In a cryocooler's drive a crank pin slides sideways in the slot of a yoke, and the yoke, on its vertical rods, would be free to swivel about them. This part fills the space between crank and yoke and stops that. The crank's flat face, 42 mm across, is the datum, and the yoke's face lies 3 mm from it. The pin has an 11 mm collar there and stands 10 mm off the shaft's axis, so it wanders 10 mm to either side of the rods. The yoke is 58 mm wide and 47 mm high, with a slot 46 mm long and 19 mm high, whose edge has a 1 mm chamfer on the crank's side. Everything turns in a 76 mm bore at 72 rpm, in dry helium without oil, under light load. Four hundred a year are wanted.

It rubs on steel with no oil, so it is turned from a bearing grade of PEEK that is filled to run dry.

The thickness is 2.7 mm in the 3 mm space: 0.3 mm of play, so it never jams but the yoke can barely turn. The hole is 11.2 mm and rides on the pin's 11 mm collar, so nothing else has to locate it.

The outside diameter does the real work. The washer travels with the pin, 10 mm to each side of the rods. At 44 mm across it still reaches 12 mm past the rods' line on the short side. The tip of that lies over the open slot, but above and below the slot it meets the yoke's metal up to 9 mm past the line, and so backs the yoke on both sides at every crank angle. It also spans the 19 mm slot and bears on the metal above and below. At its furthest it reaches 32 mm from the shaft's axis, 6 mm clear of the bore.

CAD program (FreeCAD, mm):

```python
"""Thrust washer. Rides on the crank pin's collar and keeps the yoke from swivelling."""

import FreeCAD as App
import Part
from FreeCAD import Vector

WELD_GAP = 0.2
PIN_COLLAR_D = 11
THRUST_D, THRUST_T = 44, 2.7


def disc(d, z0, z1):
    return Part.makeCylinder(d / 2, z1 - z0, Vector(0, 0, z0))


inner = PIN_COLLAR_D + WELD_GAP
outer = THRUST_D
height = THRUST_T

result = disc(outer, 0, height).cut(disc(inner, 0, height))
Part.show(result)
```
